- Housing for the front camera of a toy drone. The owner tilts it by hand from level to straight down, and it must stay there in flight.
- Datum: centre of the tilt axis; x across, y along the lens, z up.
- It hangs between two cheeks whose inner faces are at x ±9.3.
- Two knobs enter along the axis: shank 3 mm, with a flat 1.1 mm behind the axis, reaching in to x ±5.8. They must turn with the housing.
- An O-ring, bore 3 and cord 1, sits round each shank and rubs on the cheek. The rings go in together with the housing.
- Camera: body 8 × 8 × 2.6, barrel 6 mm across and 1.7 long, cable to the rear.
- A rear lid closes it at y −3.4, with a spigot 14.7 × 10.5.
- Body above at z 8.7, behind at y −8.5.
- 200,000 a year.

Friction has to hold the setting, so the O-rings decide the sides. Each sits in a hexagonal pocket, 4.95 mm across flats, which grips the 5 mm ring during assembly and leaves it corners to bulge into. Between pocket floor and cheek there is 0.8 mm for a 1 mm cord. The bosses round the pockets stop 0.15 mm short of the cheeks.

The housing is ABS, 17.2 × 13 mm with 1.2 mm walls, moulded along the lens. Pockets and knob seats lie across that direction, so the mould needs two slides; here they replace separate ring holders.

Inside, a block at each side gives the knob a longer seat. Its bore is 2.9 mm with a flat: the shank presses in and can't slip round.

The camera rests behind the front wall, its barrel in a 6.2 mm hole with a raised ring round it. Rounded front edges soften knocks.

The part in CadQuery (millimetres):

```python
"""Camera shell."""

from math import cos, pi, radians, sqrt, tan
import cadquery as cq

DRAFT = 1.0
PUSH_FIT = 0.1
CAMERA_W = 17.2
CAMERA_H = 13
CAMERA_FRONT = 8.5
CAMERA_SPLIT = -3.4
CAMERA_WALL = 1.2
CHEEK_IN = 9.3
KNOB_SHANK = 3
KNOB_FLAT = 1.1
KNOB_TIP = 5.8
BARREL_D = 6
RING_BOSS, RING_POCKET, RING_FLOOR = 6.6, 4.95, CHEEK_IN - 0.8  # a hexagonal pocket grips each O-ring and leaves it room to bulge


def along_y(x, y):
    return cq.Workplane(cq.Plane(origin=(x, y, 0), xDir=(1, 0, 0), normal=(0, 1, 0)))


def prism(w, h, r, y0, y1):
    """The outline drawn from y0 to y1, narrowing by the draft."""
    inset = (y1 - y0) * tan(radians(DRAFT))
    start = cq.Sketch().rect(w, h).vertices().fillet(r)
    end = cq.Sketch().rect(w - 2 * inset, h - 2 * inset).vertices().fillet(r - inset)
    return along_y(0, y0).placeSketch(start, end.moved(cq.Location(cq.Vector(0, 0, y1 - y0)))).loft(ruled=True)


def knob_shank(grow, x0, x1):
    """The round shank with its flat, along x."""
    r = (KNOB_SHANK + grow) / 2
    flat = KNOB_FLAT + grow / 2
    half = sqrt(r**2 - flat**2)
    return (
        cq.Workplane("YZ", origin=(x0, 0, 0))
        .moveTo(-flat, -half)
        .threePointArc((r, 0), (-flat, half))
        .close()
        .extrude(x1 - x0)
    )


def make_camera_shell():
    inside = CAMERA_FRONT - CAMERA_WALL
    shell = prism(CAMERA_W, CAMERA_H, 2.6, CAMERA_SPLIT, CAMERA_FRONT).faces(">Y").edges().fillet(1.4)
    rim = cq.Solid.makeCone(
        4.5, 4.5 - 0.8 * tan(radians(30)), 0.8, cq.Vector(0, CAMERA_FRONT - 0.2, 0), cq.Vector(0, 1, 0)
    )
    cavity = prism(
        CAMERA_W - 2 * CAMERA_WALL, CAMERA_H - 2 * CAMERA_WALL, 2.6 - CAMERA_WALL, CAMERA_SPLIT, inside
    )

    # seats of the knobs
    depth = inside + 0.2 + 2.4
    spread = 2 * depth * tan(radians(DRAFT))
    seats = (
        along_y(KNOB_TIP + 1.1, -2.4)
        .rect(2.2, 5)
        .workplane(offset=depth)
        .rect(2.2 + spread, 5 + spread)
        .loft(ruled=True)
        .mirror("YZ", union=True)
    )

    bosses = (
        cq.Workplane("YZ", origin=(RING_FLOOR - 0.4, 0, 0))
        .circle(RING_BOSS / 2)
        .extrude(CHEEK_IN - 0.15 - (RING_FLOOR - 0.4))
        .mirror("YZ", union=True)
    )
    pockets = (
        cq.Workplane("YZ", origin=(RING_FLOOR, 0, 0))
        .polygon(6, RING_POCKET / cos(pi / 6))
        .extrude(CHEEK_IN - RING_FLOOR)
        .mirror("YZ", union=True)
    )
    barrel = along_y(0, inside - 1).circle((BARREL_D + 0.2) / 2).extrude(CAMERA_FRONT + 1 - (inside - 1))
    shanks = knob_shank(-PUSH_FIT, KNOB_TIP - 0.5, CHEEK_IN).mirror("YZ", union=True)

    return (
        shell.union(cq.Workplane(obj=rim))
        .cut(cavity)
        .union(seats)
        .union(bosses)
        .cut(pockets)
        .cut(barrel)
        .cut(shanks)
    )


result = make_camera_shell()
```
